A pane-carrying fork swings by hand about a vertical axis and has to lock every 45° from 90° left to 90° right. Design the fixed piece that the lock engages; 120 a year, outdoors. From the swing axis: it is welded to a 50 mm square block centred there, with the block's rear side kept free for a web. The fork carries a sprung 16 mm pin at 58 mm radius, and its 50 mm wide strap passes 2 mm above the block's top. The pin reaches 13.5 mm below the strap, the last 0.8 mm of it chamfered. A collar on the fork sweeps round at 77 mm radius. The fork must also stop at both ends, against M6 screws with 10 mm heads. With the head laid over, a 420 kg pane 300 mm from the axis tries to swing it. The fork's overhang must not load the pin.

The pane's moment is 420 × 9.81 × 0.3 = 1.24 kN m, or 21.3 kN at the pin's radius. The 12 mm S355 plate lies flush with the block's top, so the pin bears on 13.5 − 2 − 0.8 = 10.7 mm of it. That is 21,300 / (16 × 10.7) = 124 MPa in the slot's flank, 35% of its yield.

The piece is laser-cut plate with a 75 mm radius, 2 mm inside the fork's collar. A notch 50.6 mm wide, open to the rear, slides it round three sides of the block for welding. Five slots stand 45° apart. They are 16.3 mm wide, so the swing has little play, but 17.5 mm long in the radial direction: when the fork sags, the pin moves along the slot and the bearings keep the load. Two M6 threads, 34 mm to each side and 30 mm behind the axis, hold the stop screws, whose heads meet the strap's edge at exactly 90°.

CAD program (CadQuery, mm):

```python
"""Quadrant."""

import cadquery as cq

SWING_BLOCK = 50
QUADRANT_T, QUADRANT_R, SWING_LOCK_R, SWING_PEGS = 12, 75, 58, [(-34, -30), (34, -30)]
SWING_SLOT = (17.5, 16.3)


def make_quadrant():
    r, front, notch, (long, wide) = QUADRANT_R, SWING_BLOCK / 2, SWING_BLOCK / 2 + 0.3, SWING_SLOT
    quadrant = (
        cq.Workplane("XY")
        .moveTo(-r, -40)
        .lineTo(-notch, -40)
        .lineTo(-notch, front)
        .lineTo(notch, front)
        .lineTo(notch, -40)
        .lineTo(r, -40)
        .lineTo(r, 0)
        .threePointArc((0, r), (-r, 0))
        .close()
        .extrude(QUADRANT_T / 2, both=True)
    )
    quadrant = quadrant.edges("|Z").edges("<Y").edges("<X or >X").fillet(12)
    return (
        quadrant
        .faces(">Z").workplane(origin=(0, 0, 0))
        .polarArray(SWING_LOCK_R, 0, 180, 5)
        .slot2D(long, wide)
        .cutThruAll()
        .faces(">Z").workplane(origin=(0, 0, 0))
        .pushPoints(SWING_PEGS)
        .hole(6)
    )


result = make_quadrant()
```
